A robot thumb's longest segment holds two drives back to back, and this is the left half of its cover. Z runs toward the tip: the upper hinge is at Z 31.5 and the lower one at Z -22.5, and the thumb bends toward -Y. The frame is 15.2 mm wide, spans Y -8.7 to 8.0 and offers two M1.6 threads in its side at Z 9.3, at Y 3 and Y -6.8. Near both hinges, the joints' moving parts, up to 11.7 mm wide, need room in front as far as Y -10. The right half meets this one at X 0, joined by an M1.2 x 8 screw through the front wall. A 2 kg object may rest on the cover. It works in dry rooms, and 200 are made a year.

Two separate rooms in the front wall answer the two drives. The wall is 2.7 mm thick and is thinned to 1.2 mm near each hinge, over the width that the joints need. Between the rooms it keeps its full thickness, and there, at Z 16.5, the M1.2 screw crosses it with its head sunk in a 2 mm bore.

The cover is 8.5 mm from joint line to side at the top and 11 mm below a rounded step at Z 7.3. Its side wall is therefore 0.9 mm above the step and 3.4 mm below. Both M1.6 screws sit just above the step, countersunk in the thin wall.

Milling from 6061 reaches both rooms from the open inner side, and the part is then anodised. The back is bowed by 2.6 mm, and an engraved seam follows it on the side.

CAD program (CadQuery, mm):

```python
"""Thumb base shell left."""

import cadquery as cq

SHORT = 31.5
HALF, FRONT, BACK, BACK_R = 8.5, -11.5, 9, 3
FRONT_R, BELLY = 3, 2.6
ROOM_X, ROOM_FRONT, ROOM_BACK, ROOM_R, BAY_FRONT = 7.6, -8.8, 8.1, 2, -10.3
BAY_X, BAY_R = 6.2, 1.6
CROSS_Y, CROSS_Z = -10.15, 16.5
CROSS_SEAT = 5.6
SEAM_DEPTH, SEAM_IN = 0.25, 3.4  # the seam of the thumb's back covers is engraved so far from their back
THUMB_L = 54
THUMB_HALF = 11
THUMB_STEP = 7.3
THUMB_SCREWS = [(3, 9.3), (-6.8, 9.3)]
OIL_HOLES = [(5, SHORT - THUMB_L - 1), (6, 2), (-5, SHORT - THUMB_L - 2.8)]
STEP_R = 2

hinge = SHORT - THUMB_L
start, end = hinge - 5, SHORT
middle = (start + end) / 2


def shell_blank(half):
    """The right half of a segment's skin: straight in front, bowed behind, with both long edges rounded."""
    return (
        cq.Workplane("YZ")
        .moveTo(BACK, start)
        .lineTo(FRONT, start)
        .lineTo(FRONT, end)
        .lineTo(BACK, end)
        .threePointArc((BACK + BELLY, middle), (BACK, start))
        .close()
        .extrude(half)
        .faces(">X").edges("<Y").fillet(FRONT_R)
        .faces(">X").edges(">Y").fillet(BACK_R)
    )


def seam_arc(x):
    """The back cover's seam on a side face."""
    y = BACK - SEAM_IN
    return cq.Edge.makeThreePointArc(
        cq.Vector(x, y, start), cq.Vector(x, y + BELLY, middle), cq.Vector(x, y, end)
    )


def groove(path):
    """A V groove along a path on a side face."""
    plane = cq.Plane(origin=path.positionAt(0), xDir=(1, 0, 0), normal=path.tangentAt(0))
    return cq.Workplane(plane).polygon(4, 2 * SEAM_DEPTH).sweep(path)


# The wide skin at the hinge, stepping down to the narrow one
step = (
    cq.Workplane("XY")
    .box(THUMB_HALF, 40, THUMB_STEP - start, centered=(False, True, False))
    .edges("|Y and >X and >Z").fillet(STEP_R)
    .translate((0, 0, start))
)
shell = shell_blank(THUMB_HALF).intersect(step).union(shell_blank(HALF))

# Trim to the side view
view = [
    (15, hinge - 4.3),
    (-11.6, hinge - 4.3),
    (-11.6, SHORT - 7.6),
    (-6, SHORT - 4.9),
    (3, SHORT - 4.9),
    (15, SHORT - 3.8),
]
side_view = (
    cq.Workplane("YZ")
    .polyline(view).close()
    .extrude(THUMB_HALF)
    .edges("|X and <Y and <Z").fillet(4.8)
)
shell = shell.intersect(side_view)

# The room for the frame
room = (
    cq.Workplane("XY")
    .box(2 * ROOM_X, ROOM_BACK - ROOM_FRONT, 150)
    .edges("|Z").fillet(ROOM_R)
    .translate((0, (ROOM_FRONT + ROOM_BACK) / 2, 0))
)
shell = shell.cut(room)

# Bays thin the front wall where a crank or nut passes
for low, high in [(hinge - 8, hinge + 14), (SHORT - 12, SHORT)]:
    bay = (
        cq.Workplane("XY")
        .box(BAY_X, -BAY_FRONT, high - low, centered=False)
        .edges("|X").fillet(BAY_R)
        .translate((0, BAY_FRONT, low))
    )
    shell = shell.cut(bay)

# Seams
wide_seam = seam_arc(THUMB_HALF)
full_seam = seam_arc(HALF)
seam_start = (THUMB_STEP - start) / (end - start) + 0.04
narrow_seam = cq.Edge.makeThreePointArc(
    full_seam.positionAt(seam_start),
    full_seam.positionAt((seam_start + 1) / 2),
    full_seam.positionAt(1),
)
shell = shell.cut(groove(wide_seam)).cut(groove(narrow_seam))

# Side screws
shell = (
    shell.copyWorkplane(cq.Workplane("YZ", origin=(HALF, 0, 0)))
    .pushPoints(THUMB_SCREWS)
    .cskHole(1.8, 3.1, 90, depth=2)
)

# Oil holes
shell = shell.cut(
    cq.Workplane("YZ").pushPoints(OIL_HOLES).circle(1.2 / 2).extrude(2 * HALF, both=True)
)

# The cross screw that draws the left half to the right one
cross_screw = (
    cq.Workplane("YZ", origin=(0, CROSS_Y, CROSS_Z))
    .circle(1.3 / 2).extrude(CROSS_SEAT)
    .union(
        cq.Workplane("YZ", origin=(CROSS_SEAT, CROSS_Y, CROSS_Z)).circle(2 / 2).extrude(4)
    )
)
shell = shell.cut(cross_screw)

result = shell.mirror("YZ")
```
